This plate ends one side frame of a belt conveyor and lets the tail roller's axle move to tighten the belt. Measure x from the axle's normal place toward the free end, height from the belt's top, depth from the inner face: the 12.9 mm axle end lies at height −27, enters 12 mm, and moves from −20 to +15 under 400 N, pulled by an M6 × 90 screw 6.25 deep that must lock; a 5 mm pin, 18 before and 15 above the axle, enters 5.5 mm and must slide along. A channel rail, 44 mm inside, centred at −24, its web 12.5 deep, ends at x −58 and has M8 screws at x −70, heights −14 and −34; from below come a castor's M6 stem (x −108, 6.25 deep) and a pan's M4 screws (x −42 and 34, 8.5 deep), while a welded corner passes 14.5 deep beyond x −50. Needed: 150 a year.

Several depths and threads have to agree on one piece, so it is milled from 6061-T6, 14.5 mm thick, and anodised. Toward the rail it steps down to a tongue 70 mm long, 43.6 high and 12.5 thick, with 2 mm chamfers for the rail's bends; the rail's end butts on the step and takes the 400 N.

The axle slides in a blind slot 47.9 × 13.1 mm, which is its 35 mm of travel plus its own diameter. The slot is 12.5 deep, so the axle's end has 0.5 mm of room, and its edge has a 1 mm lead-in. A groove 5.2 wide and 6.5 deep guides the pin.

The screw enters through a 6.6 mm hole from the end face at x 68. An M6 thread from below, at x 50, crosses its axis and takes the lock screw. Beyond x −50 the outside is relieved by 1 mm for the welded corner. That leaves only 1 mm behind the slot, which takes none of the belt's pull.

The part in OpenSCAD (millimetres):

```openscad
// Near tail plate. The tail axle slides in a slot in the inner face; the take-up screw comes in from the end, and its lock screw from below.

$fn = 96;
eps = 0.01;

NEAR = -1;
FAR = 1;
SIDES = [NEAR, FAR];
CLEAR_6 = 6.6;
CLEAR_8 = 9;
CORE = [[4, 3.3, 2.5], [6, 5, 3]];  // thread, tap drill, and how far it goes past a blind thread
SHEET = 1.5;  // walls, side covers and tail guards
BELT_T = 2;
SLOT_PLAY = 0.2;
WALL_Y = 276;
PLATE_IN = 260;
PLATE_OUT = WALL_Y - SHEET;
PLATE_T = PLATE_OUT - PLATE_IN;
MEMBER_X = [40, 830];
MEMBER_PITCH = 20;
RAIL_H = 48;
RAIL_END = 12;
RAIL_T = 2;
RAIL_X = [MEMBER_X[0] - RAIL_END, MEMBER_X[1] + RAIL_END];
MEMBER_DROP = RAIL_H / 2;
TONGUE_L = 70;
TONGUE_PLAY = 0.2;
TONGUE_CHAMFER = 2;
TONGUE_H = RAIL_H - 2 * (RAIL_T + TONGUE_PLAY);
TONGUE_T = PLATE_T - RAIL_T;
PLATE_LOW = -TONGUE_H / 2 - MEMBER_DROP;
PLATE_R = 4.5;
PLATE_TAIL_X = 968;
TAIL_RELIEF_X = 850;  // from here on the tail plates stand clear of the hopper's welded corners
TAIL_RELIEF = 1;
LEAD_IN = 1;  // on the seats of the roller axles
ROLLER_D = 50;
ROLLER_DROP = BELT_T + ROLLER_D / 2;
TAIL_X = 900;
TAKE_UP = [-20, 15];
LOCK_X = 950;
LOCK_THREAD = 23;
SPIGOT_D = 12.9;
ARM_PIN = [18, 15];
ARM_PIN_D = 5;
PIN_GROOVE_DEPTH = 6.5;
PIN_OVERRUN = 1;
PAN_SCREW_X = [858, 934];
PAN_SCREW_Y = 268.5;
PAN_THREAD = 9;
TAIL_CASTOR_X = 792;
STEM_THREAD = 16;

// A slot along x, between end centres `pitch` apart; its radius may change over its height.
module slot(pitch, h, r1, r2) {
    hull()
        for (way = SIDES)
            translate([way * pitch / 2, 0, 0])
                cylinder(h = h, r1 = r1, r2 = r2);
}

// Blind thread up along z, with the core hole and its point beyond it.
module tap(d, depth) {
    row = CORE[search(d, CORE)[0]];
    core = row[1];
    end = depth + row[2];
    rotate_extrude()
        polygon([
            [0, -eps], [d / 2, -eps], [d / 2, depth],
            [core / 2, depth], [core / 2, end], [0, end + 0.3 * core]
        ]);
}

// Places a tool on the underside, pointing into the plate.
module underside(x, z) {
    translate([x, PLATE_LOW, z])
        rotate([-90, 0, 0])
            children();
}

// Steps a plate down to fit inside a rail. Its chamfers clear the rail's bends and run out past the shoulder.
module tongue() {
    bevel = RAIL_T + TONGUE_CHAMFER + 1;
    translate([0, -1.5 * RAIL_H, TONGUE_T])
        cube([2 * TONGUE_L, 3 * RAIL_H, RAIL_T + eps]);
    for (way = SIDES) {
        translate([TONGUE_L / 2, way * (TONGUE_H / 2 + 1), PLATE_T - bevel + 0.5])
            slot(TONGUE_L, bevel - 0.5 + eps, 0.5, bevel + eps);
        translate([RAIL_END, way * MEMBER_PITCH / 2, -eps])
            cylinder(h = PLATE_T + 2 * eps, d = CLEAR_8);
    }
}

module tail_outline() {
    translate([RAIL_X[1] - TONGUE_L - TAIL_X, PLATE_LOW])
        offset(r = PLATE_R)
            offset(delta = -PLATE_R)
                square([PLATE_TAIL_X - RAIL_X[1] + TONGUE_L, TONGUE_H]);
}

module take_up_slot() {
    r = (SPIGOT_D + SLOT_PLAY) / 2;
    pitch = TAKE_UP[1] - TAKE_UP[0] + SPIGOT_D - 2 * r;
    translate([(TAKE_UP[0] + TAKE_UP[1]) / 2, -ROLLER_DROP, -eps]) {
        slot(pitch, TONGUE_T + eps, r, r);
        slot(pitch, LEAD_IN + eps, r + LEAD_IN + eps, r);
    }
}

// Guides the pin of a guard arm.
module pin_groove() {
    r = (ARM_PIN_D + SLOT_PLAY) / 2;
    translate([(TAKE_UP[0] + TAKE_UP[1]) / 2 - ARM_PIN[0], ARM_PIN[1] - ROLLER_DROP, -eps])
        slot(TAKE_UP[1] - TAKE_UP[0] + 2 * PIN_OVERRUN, PIN_GROOVE_DEPTH + eps, r, r);
}

difference() {
    linear_extrude(PLATE_T)
        tail_outline();

    translate([RAIL_X[1] - TAIL_X, -MEMBER_DROP, 0])
        rotate(180)
            tongue();

    translate([TAIL_RELIEF_X - TAIL_X, -MEMBER_DROP - RAIL_H / 2, PLATE_T - TAIL_RELIEF])
        cube([PLATE_TAIL_X - TAIL_RELIEF_X + eps, RAIL_H, TAIL_RELIEF + eps]);

    take_up_slot();
    pin_groove();

    // take-up screw
    translate([0, -ROLLER_DROP, TONGUE_T / 2])
        rotate([0, 90, 0])
            cylinder(h = PLATE_TAIL_X - TAIL_X + eps, d = CLEAR_6);

    // lock screw, castor stem and pan screws
    underside(LOCK_X - TAIL_X, TONGUE_T / 2)
        tap(6, LOCK_THREAD);
    underside(TAIL_CASTOR_X - TAIL_X, TONGUE_T / 2)
        tap(6, STEM_THREAD);
    for (x = PAN_SCREW_X)
        underside(x - TAIL_X, PAN_SCREW_Y - PLATE_IN)
            tap(4, PAN_THREAD);
}
```
